A pallet washer's circulation pump stands on a thin floor that cannot carry it alone. This part spreads the pump's load into two frame tubes under that floor.

- Pump: 68 kg, 7.5 kW, running all shift.
- Datum: centre of the pump's four feet, at the underside of the 3 mm floor.
- Feet: threaded M10, 15 mm thick, at ±70 mm along the tubes and ±108 mm across. They stand on 2 mm shims on the floor.
- M10 × 35 screws come up from below, with 2 mm washers 20 mm across.
- The pump must shift 2 mm any way to meet its pipes.
- Tubes: 60 mm square, tops against the floor, inner faces at ±133 mm across.
- Hot water and alkaline detergent may leak here.
- Ten a year.

The pump needs a stiff seat that fills the gap between the tubes, so this is a plain plate, 266 mm across and 220 mm along. It is laser-cut from 304, drilled, and pickled once it is welded in.

Strength doesn't set the thickness. Half of 667 N acts 25 mm from each tube, which is 8.3 N m on a 220 × 16 mm section, under 1 MPa. The screws do: 35 mm less washer, plate, floor and shims leaves 12 mm of thread in the foot with a 16 mm plate. Raising the pump by its 2 mm takes 4 mm of shims and leaves 10 mm, just one diameter, so the plate can't be thicker.

The four holes are 14 mm, which gives an M10 screw its 2 mm each way, and the 20 mm washer still covers them. Between washer and tube 15 mm stay free for the weld.

CAD program (CadQuery, mm):

```python
"""Pump bed, with its underside at z = 0 and x along the tubes. The brief's datum, on its upper face, is at x 700, y 833, z 16."""

import cadquery as cq


def corners(width, height, x=0, y=0):
    """Places at the corners of a rectangle."""
    return [(x + i * width / 2, y + j * height / 2) for i in (-1, 1) for j in (-1, 1)]


SKIN, PLATE = 2, 3
REAR_Y = 1060
FLOOR_Z = 100
BLOCK_THICK = 16
HEADER = 60
HEADER_Y = REAR_Y - SKIN - 30
PUMP_OUTLET = (80, 108, 150)
PUMP_BOLTS = corners(140, 216, x=400)
RISER_BEND = 57
RISER_Y = HEADER_Y - HEADER / 2 - RISER_BEND  # leaves room for a spanner between the pump's union and the rear wall
PUMP_AXIS, PUMP_SHIM, PUMP_HOLE = 132, 2, 14  # motor frame IEC 132; shims and wide holes bring its outlet to the riser's union, by 2 each way
PUMP_AT = (300, RISER_Y - PUMP_OUTLET[1], FLOOR_Z + PLATE + PUMP_SHIM + PUMP_AXIS)
PUMP_FEET = [(PUMP_AT[0] + u, PUMP_AT[1] + v) for u, v in PUMP_BOLTS]
PUMP_BED = (220, 266)


result = (
    cq.Workplane("XY")
    .moveTo((PUMP_FEET[0][0] + PUMP_FEET[-1][0]) / 2, PUMP_AT[1])
    .rect(*PUMP_BED)
    .extrude(BLOCK_THICK)
    .pushPoints(PUMP_FEET)
    .circle(PUMP_HOLE / 2)
    .cutBlind(BLOCK_THICK)
)
```
